- Base of a tabletop robot arm; houses the shoulder motor and control boards. 4,000 a year, indoors.
- Datum: table z 0, shoulder axis x 0 y 0, x to the rear.
- Table: M8 at x -20 and 100, y ±60; 6 mm dowels at x -6.5, y ±60.
- Shoulder unit, from above: spigot Ø86, z 164 to 181; flange Ø104 seated at z 181, eight M4 on Ø94. Its motor hangs to z 84.
- Arm, 80 wide and R44 round the axis, sweeps ±134.8° from straight ahead, z 192.3 to 227.3.
- Its stop head, Ø13, z 183 to 191, runs 82.5 from the axis; leave 3 mm to a stop face at ±134.8°.
- Rear plate at x 145: M4 at y ±44.5, z 8 and 225. Boards slide in here.
- Earth: the body is earthed through the rear plate, so its rear face stays free of paint; M4 earth thread through the foot at (121, 65).
- Housing, 100 wide, stands at z 236.5: M5 x 12 through its 2 mm floor at (89, ±12), (135, ±28). Cables rise into it.
- Loads: 44 N m about the axis, 36 N m tilt, 530 N at a stop.

The body must carry a motor, take boards from behind and hold a housing above a sweeping arm. That makes it wider inside than at its rear opening, so I cast it in A356 in a metal die round a sand core. The core leaves through the rear, the motor bore and the top.

The walls are 4.5 mm round the boards and 7.5 at the front. The shoulder seat is 11 mm thick: M4 threads 7 deep, with their drilled ends, leave 1.3 mm under them. A narrow wedge behind the arm's sweep carries the shelf. The shelf is 7 mm thick, and bosses below it give the M5 screws their full 10 mm of thread. Ears beside the housing stand 1.5 mm off it, for its bends and paint.

V pockets in the deck's edge form the stop faces. The sole is relieved by 2 mm in the middle, so it stands on two strips along the bolts. Sole, rear, upper seats, holes and the ears' tops and inner faces are machined; the rest stays as cast.

The part in build123d (millimetres):

```python
"""Pedestal."""

import functools
import math
from build123d import *

J1_RANGE = 132
J1_STOP = J1_RANGE + 2.8
PITCH = {2.5: 0.45, 3: 0.5, 4: 0.7, 5: 0.8, 8: 1.25}
TAP_DRILL = {3: 2.5, 4: 3.3, 5: 4.2, 8: 6.8}
DRILL_POINT = 140
RUN_OUT = 3  # pitches drilled beyond a blind thread
LEAD_IN = 0.5
ABOVE = (Align.CENTER, Align.CENTER, Align.MIN)


def polar(r, angle, about=(0, 0)):
    return (about[0] + r * math.cos(math.radians(angle)), about[1] + r * math.sin(math.radians(angle)))


def circle_of(d, count, start=0, about=(0, 0)):
    return [polar(d / 2, start + 360 * k / count, about) for k in range(count)]


def pair(x, y):
    return [(x, -y), (x, y)]


def at_height(points, z):
    return [(x, y, z) for x, y in points]


def slope(angle):
    return math.tan(math.radians(angle))


def heading(a, b):
    return math.degrees(math.atan2(b[1] - a[1], b[0] - a[0]))


def outline(discs, inset=0.0, z=0.0):
    """The face inside a string drawn counter-clockwise round discs (x, y, r); a negative r is a hollow corner."""
    discs = [(x, y, r - inset) for x, y, r in discs]
    normals = [heading(a, b) - math.degrees(math.acos((a[2] - b[2]) / math.dist(a[:2], b[:2]))) for a, b in zip(discs, discs[1:] + discs[:1])]
    edges = []
    for k, disc in enumerate(discs):
        start, end, after = normals[k - 1], normals[k], discs[(k + 1) % len(discs)]
        sweep = (end - start) % 360 if disc[2] > 0 else -((start - end) % 360)
        edges.append(Edge.make_three_point_arc(*[(*polar(disc[2], start + sweep * f, disc), z) for f in (0, 0.5, 1)]))
        edges.append(Edge.make_line((*polar(disc[2], end, disc), z), (*polar(after[2], end, after), z)))
    return Face(Wire(edges))


def both_sides(discs):
    """Discs of the +y side, from front to rear, and their mirror images."""
    inner = discs[discs[0][1] == 0 : len(discs) - (discs[-1][1] == 0)]
    return [(x, -y, r) for x, y, r in discs] + inner[::-1]


def oblong(x0, x1, y0, y1, r):
    return [(x0 + r, y0 + r, r), (x1 - r, y0 + r, r), (x1 - r, y1 - r, r), (x0 + r, y1 - r, r)]


def polygon(points, plane=Plane.XY):
    return Face(Wire.make_polygon([plane.from_local_coords(p) for p in points]))


def rounded(points):
    """A polygon whose corners (x, y, r) have that radius."""
    face = polygon([p[:2] for p in points])
    for x, y, r in [p for p in points if len(p) > 2]:
        face = face.fillet_2d(r, [face.vertices().sort_by_distance((x, y, 0))[0]])
    return face if face.normal_at().Z > 0 else -face


def turned(outside, inside=()):
    """The half section of a round piece, from its (diameter, z) corners, both lists rising in z."""
    inside = inside or [(0, outside[0][1]), (0, outside[-1][1])]
    return polygon([(d / 2, z) for d, z in [*outside, *inside[::-1]]], Plane.XZ)


def step(d, z0, z1, low=0.0, high=0.0):
    """One diameter of such a list, its ends chamfered; negative chamfers open a bore."""
    return [(d - 2 * low, z0)] * bool(low) + [(d, z0 + abs(low)), (d, z1 - abs(high))] + [(d - 2 * high, z1)] * bool(high)


def ruled(*faces):
    return Solid.make_loft([face.outer_wire() for face in faces], ruled=True)


def cone(centre, d0, z0, z1, draft):
    """A boss or core of diameter d0 at z0 that widens toward z1 (narrows, with a negative draft)."""
    way = math.copysign(1, z1 - z0)
    return Solid.make_cone(d0 / 2, d0 / 2 + abs(z1 - z0) * slope(draft), abs(z1 - z0), Plane((*centre, z0), z_dir=(0, 0, way)))


def rod(centre, d, z0, z1):
    return Solid.make_cylinder(d / 2, abs(z1 - z0), Plane((*centre, min(z0, z1))))


def brick(x0, x1, y0, y1, z0, z1):
    return Solid.make_box(x1 - x0, y1 - y0, z1 - z0, Plane((x0, y0, z0)))


def blended(a, b, r):
    """Two solids joined, with a radius along their seam."""
    whole = a.fuse(b).solid()
    return whole.fillet(r, new_edges(a, b, combined=whole))


def drilled_depth(size, depth):
    return depth + RUN_OUT * PITCH[size]


class TappedHole(BasePartObject):
    """A blind thread with the drilled hole under it."""

    def __init__(self, size, depth):
        core, floor = TAP_DRILL[size], -drilled_depth(size, depth)
        corners = [(0, 0), (size / 2, 0), (size / 2, -depth), (core / 2, -depth), (core / 2, floor), (0, floor - core / 2 / slope(DRILL_POINT / 2))]
        super().__init__(Solid.revolve(polygon(corners, Plane.XZ), 360, Axis.Z), mode=Mode.SUBTRACT)


class Seat(BasePartObject):
    """A bore with a flat floor and a lead-in."""

    def __init__(self, d, depth, lead=LEAD_IN):
        super().__init__(Solid.revolve(turned(step(d, -depth, 0, high=-lead)), 360, Axis.Z), mode=Mode.SUBTRACT)


REAR, FOOT_FRONT, FOOT_HALF, FOOT_THICK = 145, -35, 70, 8
BOLT_SQUARE, BOLT_HOLE, BOLT_FROM_REAR = 120, 9, 45  # the table's standard face: four M8
FOOT_BOLTS = pair(REAR - BOLT_FROM_REAR - BOLT_SQUARE, BOLT_SQUARE / 2) + pair(REAR - BOLT_FROM_REAR, BOLT_SQUARE / 2)
FOOT_DOWELS, DOWEL_HOLE, FOOT_EARTH = pair(-6.5, BOLT_SQUARE / 2), 6, (REAR - 24, 65)
BOLT_SEAT_Z, BOLT_SEAT_WIDE, RELIEF_HALF, RELIEF_DEEP = 7, 18, 44, 2
KNEE_Z, BELLY_Z, J1_SEAT_Z, DECK_Z, SHELF_UNDER, SHELF_Z, EAR_TOP = 17, 145, 181, 189.5, 229.5, 236.5, 251.3
PLAN_LOW = [(45, 0, 80), (-4, 20, 30), (66, 50.8 - 900, 900), (150, 49.5, 1)]
PLAN_HIGH = [(0, 0, 52.4), (-1.2, 1, 51.1), (66, 59 - 300, 300), (150, 49.5, 1)]
EAR_FRONT, EAR_IN, EAR_OUT, NECK_BACK = 67, 51.5, 58.7, 123  # the ears stand 1.5 off the housing: room for its bends, its coat and its screws' float
BASE_WALL, FRONT_WALL, BASE_FLOOR, DECK_WALL, SEAT_THICK = 4.5, 7.5, 11, 8, 11
CAST_DRAFT, CAST_STOCK = 1.5, 1.5
J1_SPIGOT_D = 86
J1_RECESS_D = 106
DECK_STEP = 14
J1_FLANGE_SCREWS = circle_of(94, 8, 22.5)
SHELF_SCREWS, SHELF_WINDOW = pair(89, 12) + pair(135, 28), (98, REAR + 12, -20, 20)  # open to the rear, so that the leads slide in with the controller
REAR_SCREWS = [(y, z) for z in (8, 225) for y in (-44.5, 44.5)]
STOP_HEAD = 13
J1_PAD_LEFT = 3
POCKET_FLOOR, POCKET_IN = 177, 74
SEAT_THREAD = 7
REAR_THREAD = 9
SHELF_THREAD, SHELF_BOSS_D, SHELF_BOSS_DRAFT = 10, 11, 20  # bosses under the shelf take the housing's M5 screws


def across(corners, half=90):
    """A side view (x, z), drawn out to both sides of the parting with its draft."""
    face = rounded(corners)
    face = Plane.XZ.location * face
    halves = [Solid.extrude_taper(f, f.normal_at() * half, CAST_DRAFT) for f in (face, -face)]
    return halves[0].fuse(halves[1])


def roofed(z, way, x0=-80, x1=170):
    """All above (way 1) or below (-1) a face at z that falls away from the parting by the draft."""
    edge = z - way * 90 * slope(CAST_DRAFT)
    return Solid.extrude(polygon([(-90, edge), (0, z), (90, edge), (90, z + way * 300), (-90, z + way * 300)], Plane.YZ.offset(x0)), (x1 - x0, 0, 0))


def stop_pocket(side, grow=0.0):
    """The V in the deck's edge that the J1 stop screw runs into."""
    wall = -STOP_HEAD / 2 - J1_PAD_LEFT - grow
    corners = [(POCKET_IN - grow, wall), (120, wall), (120, 30), (POCKET_IN - grow, 30)]
    pocket = Solid.extrude(polygon([(r, side * t) for r, t in corners], Plane.XY.offset(POCKET_FLOOR - 4 - grow)), (0, 0, 25 + grow))
    return pocket.rotate(Axis.Z, side * (180 - J1_STOP)) & roofed(POCKET_FLOOR + 1.4 - grow, 1)


def pedestal_trunk(w, z0, z1):
    plans = [(PLAN_LOW, z0), (PLAN_LOW, KNEE_Z), (PLAN_HIGH, BELLY_Z), (PLAN_HIGH, z1)]
    return ruled(*[outline(both_sides(plan[:-1] + [(plan[-1][0] + 4 * w, plan[-1][1] - w, 1 + w)]), w, z) for plan, z in plans])


def pedestal_neck(w, z0, z1):
    """The wedge that link 1 swings past, with the cheeks behind it."""
    def plan(tip, back, half, z):
        return outline(both_sides([(tip + 12, 0, 12), (back + 4, half - 8, 8), (150 + 4 * w, half - 8, 8)]), w, z)
    return ruled(plan(74.5, NECK_BACK + 2, 51.2, z0), plan(70.5, NECK_BACK, 56, 211), plan(EAR_FRONT + 0.6, NECK_BACK - 2, EAR_OUT - 0.2, z1))


@functools.cache
def pedestal_outside():
    """The pedestal as the two die halves form it, with stock on sole, rear face and ears."""
    with BuildPart() as part:
        trunk = pedestal_trunk(0, 4, DECK_Z + 4).cut(roofed(DECK_Z + 0.3, 1)).solid()
        add(trunk.fillet(2, [e for e in trunk.edges() if e.bounding_box().min.Z > J1_SEAT_Z and abs(e.center().Y) > 1]))
        add([stop_pocket(side) for side in (-1, 1)], mode=Mode.SUBTRACT)
        add(pedestal_neck(0, DECK_Z - 5, SHELF_UNDER + 4))
        add(across([(EAR_FRONT - 1, SHELF_UNDER - 1, 3), (155, SHELF_UNDER - 1), (155, EAR_TOP + 3), (EAR_FRONT - 1, EAR_TOP + 3)], EAR_OUT))
        corners = [(FOOT_FRONT - 1.5, 0), (FOOT_FRONT, -48, 12), (-29, -FOOT_HALF, 10), (150, -FOOT_HALF), (150, FOOT_HALF), (84, FOOT_HALF), (80, FOOT_HALF + 1.5)]
        corners += [(31, FOOT_HALF + 1.5), (27, FOOT_HALF), (-29, FOOT_HALF, 10), (FOOT_FRONT, 48, 12)]
        sole = brick(-70, 160, -89, 89, -4, 12).cut(roofed(FOOT_THICK + 1.6, 1), roofed(-CAST_STOCK - 1.6, -1)).solid()
        foot = blended(trunk, sole, 3) & Solid.extrude(rounded(corners).translate((0, 0, -4)), (0, 0, KNEE_Z + 2))
        seats = [Solid.extrude(outline([(x, y, BOLT_SEAT_WIDE / 2), (x, 1.5 * y, BOLT_SEAT_WIDE / 2 + 1)], z=4), (0, 0, 8)) & roofed(BOLT_SEAT_Z + 1.5, 1) for x, y in FOOT_BOLTS]
        add(foot.cut(*seats))
        behind = [(REAR + CAST_STOCK + 1.5, 0), (REAR + CAST_STOCK - 0.85, -90), (200, -90), (200, 90), (REAR + CAST_STOCK - 0.85, 90)]
        extrude(polygon(behind, Plane.XY.offset(-10)), 300, dir=(0, 0, 1), mode=Mode.SUBTRACT)
    return part.part


@functools.cache
def pedestal_core():
    """The sand core: the room inside, with its prints through the rear, the J1 bore and between the ears."""
    with BuildPart() as part:
        add(pedestal_trunk(FRONT_WALL, BASE_FLOOR, DECK_Z - DECK_WALL))
        board_room = Solid.extrude(polygon([(20, -36), (75, -60), (190, -60), (190, 60), (75, 60), (20, 36)]), (0, 0, DECK_Z))
        add(pedestal_trunk(BASE_WALL, BASE_FLOOR, DECK_Z - DECK_WALL) & board_room)
        add([cone((0, 0), 2 * 56, J1_SEAT_Z - SEAT_THICK, DECK_Z, 20), *[stop_pocket(side, BASE_WALL) for side in (-1, 1)]], mode=Mode.SUBTRACT)
        add(pedestal_neck(BASE_WALL + 1, DECK_Z - 12, SHELF_UNDER))
        add([cone(p, SHELF_BOSS_D, SHELF_Z - SHELF_THREAD, SHELF_UNDER + 1, SHELF_BOSS_DRAFT) for p in SHELF_SCREWS], mode=Mode.SUBTRACT)
        with Locations(Plane.YZ.offset(REAR - 16)), Locations(*REAR_SCREWS):
            Cylinder(5.5, 16 + 2 * CAST_STOCK, align=ABOVE, mode=Mode.SUBTRACT)
        add(rod((0, 0), J1_SPIGOT_D - 2 * CAST_STOCK, J1_SEAT_Z - 2 * SEAT_THICK, DECK_Z + 20))
        add(rod((0, 0), J1_RECESS_D - 2 * CAST_STOCK, J1_SEAT_Z + CAST_STOCK, DECK_Z + 20))
        add(brick(-60, DECK_STEP - CAST_STOCK, -60, 60, J1_SEAT_Z + CAST_STOCK, DECK_Z + 20))
        extrude(outline(oblong(*SHELF_WINDOW, 6), z=SHELF_UNDER - 2), 15, dir=(0, 0, 1))
        add(brick(EAR_FRONT - 8, REAR + 12, CAST_STOCK - EAR_IN, EAR_IN - CAST_STOCK, SHELF_Z + CAST_STOCK, EAR_TOP + 15))
    return part.part


@functools.cache
def make_pedestal():
    with BuildPart() as part:
        add(pedestal_outside())
        add(pedestal_core(), mode=Mode.SUBTRACT)
        add(brick(-80, REAR, -90, 90, 0, EAR_TOP), mode=Mode.INTERSECT)
        add([brick(-80, 160, -RELIEF_HALF, RELIEF_HALF, -1, RELIEF_DEEP), brick(55, 160, -EAR_IN, EAR_IN, SHELF_Z, 260)], mode=Mode.SUBTRACT)
        add([rod((0, 0), J1_RECESS_D, J1_SEAT_Z, DECK_Z + 5), brick(-60, DECK_STEP, -60, 60, J1_SEAT_Z, DECK_Z + 5)], mode=Mode.SUBTRACT)
        with Locations((0, 0, J1_SEAT_Z)):
            Seat(J1_SPIGOT_D, SEAT_THICK + 2)
        with Locations(*at_height(J1_FLANGE_SCREWS, J1_SEAT_Z)):
            TappedHole(4, SEAT_THREAD)
        add([rod(p, 5, SHELF_Z - SHELF_THREAD, SHELF_Z) for p in SHELF_SCREWS], mode=Mode.SUBTRACT)
        for points, d in ((FOOT_BOLTS, BOLT_HOLE), (FOOT_DOWELS, DOWEL_HOLE), ([FOOT_EARTH], 4)):
            add([rod(p, d, 0, FOOT_THICK + 2) for p in points], mode=Mode.SUBTRACT)
        with Locations(Plane.YZ.offset(REAR)), Locations(*REAR_SCREWS):
            TappedHole(4, REAR_THREAD)
    return part.part


def put(copies, direction=None, travel=30):
    step = {"put": [copies] if isinstance(copies, str) else copies}
    return {**step, "from": list(direction), "travel": travel} if direction else step


def lead(copies, *moves):
    return {**put(copies), "path": [list(move) for move in moves]}


result = make_pedestal()
```
